At the wheel end of a hub motor's core, this part keeps 18 coils off the steel where they bend over the teeth. From the core's end face and axis, it meets 18 teeth 3.9 mm wide, each with 0.22 mm of liner and play on both flanks, slots whose lined backs lie 17.5 mm out, and coils that occupy 18.3 to 31.5 mm of radius. Magnets turn at 33.3 mm radius, the drum's floor turns 5.5 mm beyond the core's face, the hub's flange on that floor turns only 3 mm beyond it out to 19 mm radius, and thread inserts sweep out to 17.25 mm radius; the winding is cut off at 120 °C, wire enters between the teeth through 2.4 mm mouths, and 20,000 are needed a year.

Eighteen separate caps would mean 360,000 small pieces to place, so one moulded ring covers all the teeth. PA6-GF30 stands the 120 °C winding and the pull of the wire.

Each tooth gets a cap 4.34 mm wide, which also covers the liner's edges. It is 1 mm high with its upper edges rounded to about 1 mm, so the wire bends over a curve and not over a sheared edge.

A cheek 3.5 mm high and 0.9 mm thick holds the coil's outer end. It is 8.6 mm wide, which leaves about 2.5 mm between cheeks for the wire. Its corners reach 32.7 mm radius, 0.6 mm inside the magnets.

A collar 1 mm high joins the caps. Its bore of 34.8 mm clears the inserts. A tapered peg 1.5 mm long enters each slot and locates the ring.

The model, in CadQuery:

```python
"""Slot insulator."""

import math

import cadquery as cq

SLOTS = 18
TOOTH_W = 3.9
TOOTH_NECK = 31.75
TOOTH_PITCH = 360 / SLOTS
LINER_T, LINER_PLAY, LINER_R = 0.19, 0.03, 0.2
LINER_SIDE = TOOTH_W / 2 + LINER_PLAY + LINER_T
LINER_ROOT = 17.3  # from the axis to its back
LINER_LIP = 4.3  # from the tooth's middle to its edge under the shoe
CROWN_H = 1  # rounded cap on each tooth's end
COLLAR_BORE, COLLAR_H = 34.8, 1
CHEEK_W, CHEEK_T, CHEEK_H = 2 * LINER_LIP, 0.9, 3.5
PEG_W, PEG_T, PEG_L = 1.6, 0.9, 1.5
COIL_ROOT = 18.3
COIL_NECK = TOOTH_NECK - LINER_PLAY - LINER_T

cheek = cq.Workplane("XY", origin=(COIL_NECK, 0, 0)).box(
    CHEEK_T, CHEEK_W, CHEEK_H, centered=(False, True, False)
)
cap = (
    cq.Workplane("XY", origin=(COIL_ROOT, 0, 0))
    .box(COIL_NECK - COIL_ROOT, 2 * LINER_SIDE, CROWN_H, centered=(False, True, False))
    .edges("|X and >Z")
    .fillet(CROWN_H - 0.01)
    .union(cheek)
)

peg = (
    cq.Workplane("XY", origin=(LINER_ROOT + LINER_T + LINER_PLAY + PEG_T / 2, 0, 0))
    .workplane(invert=True)
    .placeSketch(cq.Sketch().rect(PEG_T, PEG_W).vertices().fillet(LINER_R))
    .extrude(PEG_L, taper=1)
)

corner_r = COIL_ROOT / math.cos(math.pi / SLOTS)
corner_angles = [math.radians((i + 0.5) * TOOTH_PITCH) for i in range(SLOTS)]
insulator = (
    cq.Workplane("XY")
    .polyline([(corner_r * math.cos(a), corner_r * math.sin(a)) for a in corner_angles])
    .close()
    .moveTo(0, 0)
    .circle(COLLAR_BORE / 2)
    .extrude(COLLAR_H)
)
for i in range(SLOTS):
    insulator = insulator.union(cap.rotate((0, 0, 0), (0, 0, 1), i * TOOTH_PITCH))
    insulator = insulator.union(peg.rotate((0, 0, 0), (0, 0, 1), (i + 0.5) * TOOTH_PITCH))

result = insulator
```
